- Plugs the top of an upright steel tube and carries a hanging lead screw with a handwheel above it. Datum: tube centre, top edge.
- Tube: 140 × 70 mm, 4 mm wall, up to 1 mm tighter on each side. Its top left corner is cut off at 45 degrees over 35 mm.
- Screw axis: 46 mm right of centre.
- Two flanged ball bearings, 26 mm outside and 8 mm wide, with flanges 28 × 2 mm. Their outer faces are 22 mm apart and the upper one is flush with the top.
- Three M5 screws pass through the tube's back wall, 24 mm down, at 11 mm left and 38 and 54 mm right of centre.
- Load: about 190 N hanging, up to 1.5 kN downward if wound into the upper stop.
- 150 a year, in a dusty shop.

The bearing seats need accuracy and the outline has a slant, so I mill the cap from a block of 6061-T6. It measures 130 × 60 × 40 mm. That enters the tightest tube, and an offset of 1 mm lays it against the back wall, where the screws pull it.

One through bore serves both bearings. The seat is 26 mm less a light press fit, with a 31 mm recess at the top and another from below, so each flange has its own shoulder 18 mm apart. Both seats are in line because they are one cut.

A pull of 1.5 kN rests on the upper flange. Its ring of contact, 27 to 28 mm across, sees about 35 N/mm², which aluminium takes. The two M5 screws near the screw's axis then carry most of it, up to about 850 N across one. The pull also acts 31 mm in front of the back wall and tips the cap about its lower edge, 16 mm below the screws. That stretches them with 1500 × 31 / 16 = 2.9 kN in all, about 1.6 kN on one. An M5 screw of class 8.8 has a proof load of 8.2 kN, so they hold.

Their threads are 10 mm deep, and about 4 mm of metal remains between the drilled holes and the bore. The slant continues the tube's cut corner.

CAD program (build123d, mm):

```python
"""Column cap. It closes the column and carries the lift screw."""

import math
from build123d import *

PITCH = {3: 0.5, 4: 0.7, 5: 0.8, 6: 1, 8: 1.25, 10: 1.5, 12: 1.75}
CORE = {3: 2.5, 4: 3.3, 5: 4.2, 6: 5, 8: 6.8, 10: 8.5, 12: 10.2}
LEAD_IN = 0.5
SEAT_GRIP = 0.01
JOURNAL_D = 10
SCREW_BEARING, BEARING_FLANGE_D, BEARING_FLANGE_T = (JOURNAL_D, 26, 8), 28, 2  # flanged 6000
SCREW_SEAT = SCREW_BEARING[1] - SEAT_GRIP  # M7
SUPPORT_T = 22
SUPPORT_RECESS = BEARING_FLANGE_D + 3
COLUMN_W = 140
COLUMN_D = 70
COLUMN_WALL = 4
COLUMN_BEVEL = 35
INSERT_PLAY, INSERT_R = 1, 6  # the cap goes into the smallest tube within tolerance
CAP_H, CAP_SCREWS, CAP_SCREW_DROP = 40, (-11, 38, 54), 24  # the screws' places from the tube's centre, and their depth below its top
LIFT_X = 46
LEFT = (-1, 0, 0)
RIGHT = (1, 0, 0)
FRONT = (0, -1, 0)
BACK = (0, 1, 0)
CUT = Mode.SUBTRACT


def facing(way, origin=(0, 0, 0), x=None):
    """A frame whose z points that way; on a wall its y points up."""
    return Plane(origin, x or {BACK: LEFT, RIGHT: BACK, LEFT: FRONT}.get(way, RIGHT), way).location


def rod(d, z0, z1, mode=Mode.ADD):
    with Locations((0, 0, (z0 + z1) / 2)):
        Cylinder(d / 2, abs(z1 - z0), mode=mode)


def drilled(d, depth):
    """A blind hole with the point of a 118 degree drill."""
    rod(d, 0, -depth, CUT)
    with Locations((0, 0, -depth)):
        Cone(0, d / 2, 0.3 * d, align=(Align.CENTER, Align.CENTER, Align.MAX), mode=CUT)


def tapped(m, depth):
    """A blind thread, drilled three pitches deeper."""
    drilled(CORE[m], depth + 3 * PITCH[m])
    rod(m, 0, -depth, CUT)


def bearing_seat(length):
    """The bore for a lead screw's two bearings, with a lead-in and a recess for the flange at each end."""
    seat, recess, near, far = SCREW_SEAT / 2, SUPPORT_RECESS / 2, -BEARING_FLANGE_T, BEARING_FLANGE_T - SUPPORT_T
    with BuildPart() as bore:
        with BuildSketch(Plane.XZ):
            Polygon((0, 0), (0, -length), (recess, -length), (recess, far), (seat + LEAD_IN, far), (seat, far + LEAD_IN),
                    (seat, near - LEAD_IN), (seat + LEAD_IN, near), (recess, near), (recess, 0), align=None)
        revolve(axis=Axis.Z)
    return bore.part


def column_insert():
    """The outline of the cap, which lies against the column's back wall."""
    with BuildSketch() as section, Locations((0, INSERT_PLAY)):
        RectangleRounded(*(size - 2 * COLUMN_WALL - 2 * INSERT_PLAY for size in (COLUMN_W, COLUMN_D)), INSERT_R)
    return section.sketch


with BuildPart() as cap:
    extrude(column_insert(), amount=-CAP_H)
    with Locations(Pos(-COLUMN_W / 2, 0, 0) * Rot(0, 45, 0)):
        Box(COLUMN_BEVEL * math.sqrt(2), COLUMN_D, COLUMN_BEVEL * math.sqrt(2), mode=CUT)
    with Locations((LIFT_X, 0)):
        add(bearing_seat(CAP_H), mode=CUT)
    with Locations(*[facing(BACK, (x, COLUMN_D / 2 - COLUMN_WALL, -CAP_SCREW_DROP)) for x in CAP_SCREWS]):
        tapped(5, 10)

result = cap.part
```
